The arbor takes the key's turn into a mainspring and hands the spring's torque to a ratchet. All positions run aft from the front bearing plate's rear face.

- Front plate: 0.5 mm thick, 2.1 mm hole.
- Pressed spacer, 1.97 mm bore: 0.15 to 4.2.
- Main wheel, 3.2 mm bore, turning freely: 4.25 to 5.05.
- Ratchet disc, 2.55 mm square hole: 5.15 to 5.35.
- Loose guard, 5.3 mm hole: 6.1.
- Spring, 5 mm wide, 0.2 mm thick, inner coil 2.75 mm radius, end hooked 0.85 mm inward: 6.45 to 11.45.
- Rear plate, 3.7 mm hole: 11.65 to 12.15.
- Toy's back, 6 mm keyhole: 18.25. Nothing may stand out of it.

The key's socket is 2.68 mm square at the mouth, narrows 1.2° a side, and must wedge. The key winds clockwise, seen from behind. The spring gives 40 N·mm; a forced key gives 200. 30,000 a year, oiled once.

Everything threads on from the front or the rear, so the diameters step up to the middle: a 2 mm pivot, a square, a 5.2 mm core for the spring, a 3.6 mm journal, then the key's square. Heading forms most of this from wire, and the hook's step is milled. Case-hardening protects squares and journals.

Both squares are 2.5 mm with corners cut to 3.1 mm. The front one turns the ratchet disc, yet lets the main wheel spin on its corners. End play is 0.3 mm: 0.15 mm from the core to the rear plate, and 0.15 mm from the spacer to the front plate.

A flat step along the core, 1.85 mm from the axis, catches the spring's hook.

Before the key's square comes a round neck, 2.5 mm across, where trimming chips fall free. It is the weakest section: 200 N·mm gives 65 MPa. The square is pointed to find the socket, and it ends 0.2 mm inside the back, or 0.05 mm with the end play taken up aft.

CAD program (FreeCAD, mm):

```python
"""Arbor. Pivot, square for ratchet and main wheel, core with a notch for the spring's hook, journal, relief, and pointed square for the key. Z runs aft, and the front plate's rear face is at Z = 1.75."""

import FreeCAD as App
import Part
from FreeCAD import Vector

PLATE = 0.5
LEAD = 0.3
END_PLAY = 0.3
BACK_Y, BRIDGE_Y = 13.4, 1.75  # the faces of rear plate and front plate that look at each other
ARBOR_SQUARE, ARBOR_CORNERS, ARBOR_JOURNAL, ARBOR_CORE, ARBOR_FRONT, ARBOR_END = 2.5, 3.1, 3.6, 5.2, 2, 19.8
ARBOR_POINT = 0.8
ARBOR_RELIEF = 0.5
MAIN_Y = 6
MAIN_THICK = 0.8
RATCHET_THICK = 0.2
SQUARE_Y, RATCHET_Y = MAIN_Y - 0.05, MAIN_Y + MAIN_THICK + 0.1  # the main wheel turns freely between spacer and ratchet disc
CORE_Y = RATCHET_Y + RATCHET_THICK
SPRING_THICK = 0.2
SPRING_HOOK = 0.5
NOTCH_FLOOR, NOTCH_WALL, NOTCH_BEVEL = 1.85, SPRING_THICK / 2 - SPRING_HOOK, 2.35  # the step in the core that takes the spring's hook
ARBOR_NOTCH = [(NOTCH_FLOOR, -3), (NOTCH_BEVEL + 1, -3), (NOTCH_BEVEL + 1, NOTCH_WALL + 1), (NOTCH_BEVEL, NOTCH_WALL), (NOTCH_FLOOR, NOTCH_WALL)]

JOURNAL_END = BACK_Y + PLATE + END_PLAY
ARBOR_STEPS = [(ARBOR_FRONT, BRIDGE_Y - 1.3), (ARBOR_CORNERS, SQUARE_Y), (ARBOR_CORE, CORE_Y), (ARBOR_JOURNAL, BACK_Y - END_PLAY / 2),
               (ARBOR_SQUARE, JOURNAL_END), (ARBOR_CORNERS, JOURNAL_END + ARBOR_RELIEF)]  # diameter, and where it begins

ends = [begin for _, begin in ARBOR_STEPS[1:]] + [ARBOR_END]
steps = []
for (diameter, begin), end in zip(ARBOR_STEPS, ends):
    step = Part.makeCylinder(diameter / 2, end - begin, Vector(0, 0, begin))
    if diameter == ARBOR_CORNERS:
        corner = Vector(-ARBOR_SQUARE / 2, -ARBOR_SQUARE / 2, begin)
        step = step.common(Part.makeBox(ARBOR_SQUARE, ARBOR_SQUARE, end - begin, corner))
    if diameter == ARBOR_CORE:
        points = [Vector(x, y, begin) for x, y in ARBOR_NOTCH]
        notch = Part.Face(Part.makePolygon(points + points[:1]))
        step = step.cut(notch.extrude(Vector(0, 0, end - begin)))
    steps.append(step)

arbor = steps[0]
for step in steps[1:]:
    arbor = arbor.fuse(step).removeSplitter()

front = ARBOR_STEPS[0][1]
arbor = arbor.makeChamfer(LEAD, [e for e in arbor.Edges if e.CenterOfMass.z < front + 0.01])

point_base = Vector(0, 0, ARBOR_END - ARBOR_POINT)
point = Part.makeCone(ARBOR_CORNERS / 2, ARBOR_CORNERS / 2 - ARBOR_POINT, ARBOR_POINT, point_base)
arbor = arbor.cut(Part.makeCylinder(ARBOR_CORE, ARBOR_POINT, point_base).cut(point))

result = arbor.removeSplitter()
Part.show(result)
```
